At the foot end of a therapy couch this crosswise member closes the top frame and carries two foot drives. Two longitudinal tubes, 45 mm square, butt against its rear face with their axes 237.5 mm either side of the middle, and their tops must be flush with its own. Each foot drive has an aluminium bed, 8 mm thick, lying on top; its tapped M6 holes are 70 and 142 mm from the middle, on both sides, and can only be reached from below. A drive presses down or pulls up with as much as 700 N, 106 mm from the middle. Thirty are made a year, welded and powder coated.

Flush joints with 45 mm tubes call for the same height, so I saw it from 45 x 45 x 3 box tube in S355, 740 mm long, with ends that run out past the frame. Each drive lies 131.5 mm inside its longitudinal tube, which gives at most 700 N x 131.5 mm = 92 N m. Less the screw holes, about 5,100 mm³ of section modulus remain, and the stress is 18 MPa.

The screws decide the details. A long screw through both walls would squeeze the tube together. So the upper wall has 6.6 mm clearance holes, and straight below each one the lower wall has a 12 mm hole that lets the 10 mm screw head in. The head then bears on the inside of the upper wall, and a short M6 x 12 reaches into the bed.

The part in OpenSCAD (millimetres):

```openscad
// Front bar.

$fn = 96;

SIDES = [-1, 1];
CLEAR_M6 = 6.6;  // clearance hole, ISO 273 medium
ACCESS = 12;  // lets a screw's head into a tube, so that it bears on one wall only
CROSS_TUBE = [45, 45, 3];
FRONT_HALF = 370;
FOOT_Y = 106;
BED_SCREW_Y = 36;
eps = 0.01;

BED_BOLTS = [for (side = SIDES, k = SIDES) side * FOOT_Y + k * BED_SCREW_Y];
length = 2 * FRONT_HALF;
section = CROSS_TUBE;
places = BED_BOLTS;

module rounded_rectangle(wide, high, radius) {
    offset(r = radius)
        square([wide - 2 * radius, high - 2 * radius], center = true);
}

// Rectangular steel tube along x.
module box_tube(length, section) {
    wide = section[0];
    high = section[1];
    wall = section[2];
    rotate([90, 0, 90])
        linear_extrude(height = length, center = true)
            difference() {
                rounded_rectangle(wide, high, wall + 1);
                rounded_rectangle(wide - 2 * wall, high - 2 * wall, 1);
            }
}

difference() {
    box_tube(length, section);
    for (x = places) {
        translate([x, 0, section[1] / 2 - section[2] - 1])
            cylinder(d = CLEAR_M6, h = section[2] + 1 + eps);
        translate([x, 0, -section[1] / 2 - eps])
            cylinder(d = ACCESS, h = section[2] + 1 + eps);
    }
}
```
